This piece closes a lift column at the top, and the lift's screw hangs from it. Sixty are needed a year. x is measured from the column's middle, y from its front.

1. It joins two uprights, x 90 to 200 on each side and y up to 195, and two 30 mm posts at the rear corners. The column is 400 mm wide and 500 deep.
2. M12 threads wait at x ±185, y 22; ±104, 110; ±104, 181; ±186, 181; and ±185, 485.
3. Dowels of 8 mm keep the uprights parallel, at ±103, 87 and ±188, 84.
4. The screw's bearing unit stands on top at 0, 150. It has a 57 mm spigot reaching 30 mm down, a 68 mm square flange and four M6 screws on a 70 mm circle.
5. The screw pulls down with up to 12 kN.
6. A hose clip hangs beneath at -55, 110 by one M5 screw.

The screw's pull has to cross the 180 mm between the uprights. With the 68 mm flange spreading it, 12 kN give 12 x (45 - 8.5) = 438 Nm. I count only a strip as deep as the uprights' 123 mm boxes, less the 57 mm bore. At 20 mm thickness that strip sees 438,000 / (66 x 20² / 6) = 100 MPa, which 6061-T6 carries with a factor above two.

The plate covers the whole column, 400 x 500 mm. It is milled from 6061-T651 plate, which is stretched and so stays flat. Cast tooling plate won't do: it yields at little over 100 MPa, which the screw's pull all but reaches. The bearing's bore and the dowel holes decide whether the screw runs parallel to the uprights, so the uprights are set parallel and screwed to the plate before the dowel holes are reamed through both together. The plate's holes stay undersize for a press fit, and the uprights' are then opened to H7.

The ten M12 heads are sunk 12.5 mm and lie just below the surface, with 7.5 mm of plate left under them. The bearing unit's four M6 threads go right through. The clip's M5 thread is blind, from below.

The model, in CadQuery:

```python
"""Top plate."""

import cadquery as cq

END_PLATE_T = 20
COLUMN_W, COLUMN_D = 400, 500
SIDE_X = COLUMN_W / 2
UPRIGHT_PORTS = [(185, 22), (104, 181), (186, 181), (104, 110)]  # M12 screw ports
UPRIGHT_DOWELS = [(103, 87), (188, 84)]
COLUMN_DOWEL = 8
POST = 30  # the rear corner posts
POST_X, POST_Y = SIDE_X - POST / 2, COLUMN_D - POST / 2
SCREW_Y = 150
HANGER_SEAT = 57
HANGER_PCD = 70
PITCH = {3: 0.5, 4: 0.7, 5: 0.8, 6: 1, 8: 1.25, 10: 1.5, 12: 1.75, 16: 2, 20: 2.5}
TAP_DRILL = {3: 2.5, 4: 3.3, 5: 4.2, 6: 5, 8: 6.8, 10: 8.5, 12: 10.2, 16: 14, 20: 17.5}
CLEARANCE = {3: 3.4, 4: 4.5, 5: 5.5, 6: 6.6, 8: 9, 10: 11, 12: 13.5, 16: 17.5, 20: 22}
COUNTERBORE = {5: 10, 6: 11, 8: 15, 10: 18, 12: 20}


def tight(d):
    """The undersize reamer for a dowel that is pressed in."""
    return round(d - 0.03, 2)


COLUMN_SCREWS = [(s * x, y) for s in (-1, 1) for x, y in UPRIGHT_PORTS + [(POST_X, POST_Y)]]
COLUMN_DOWELS = [(s * x, y) for s in (-1, 1) for x, y in UPRIGHT_DOWELS]
HOSE_CLIP = (-55, 110, 0)  # under the top plate

plate = (
    cq.Workplane("XY")
    .box(COLUMN_W, COLUMN_D, END_PLATE_T, centered=(True, False, False))
    .edges("|Z")
    .fillet(2)
)

# column screws and dowels
plate = (
    plate.faces(">Z")
    .workplane(origin=(0, 0, END_PLATE_T))
    .pushPoints(COLUMN_SCREWS)
    .cboreHole(CLEARANCE[12], COUNTERBORE[12], 12.5)
    .pushPoints(COLUMN_DOWELS)
    .hole(tight(COLUMN_DOWEL))
)

# hanger seat with its lead-in, and the M6 threads around it
plate = (
    plate.faces(">Z")
    .workplane(origin=(0, SCREW_Y, END_PLATE_T))
    .pushPoints([(0, 0)])
    .cskHole(HANGER_SEAT, HANGER_SEAT + 2 * 0.5, 90)
    .polarArray(HANGER_PCD / 2, 45, 360, 4)
    .hole(6)
)

# M5 thread for the hose clip; a blind one is drilled three pitches deeper
plate = (
    plate.faces("<Z")
    .workplane(origin=HOSE_CLIP)
    .pushPoints([(0, 0)])
    .hole(TAP_DRILL[5], 10 + 3 * PITCH[5])
    .pushPoints([(0, 0)])
    .hole(5, 10)
)

result = plate
```
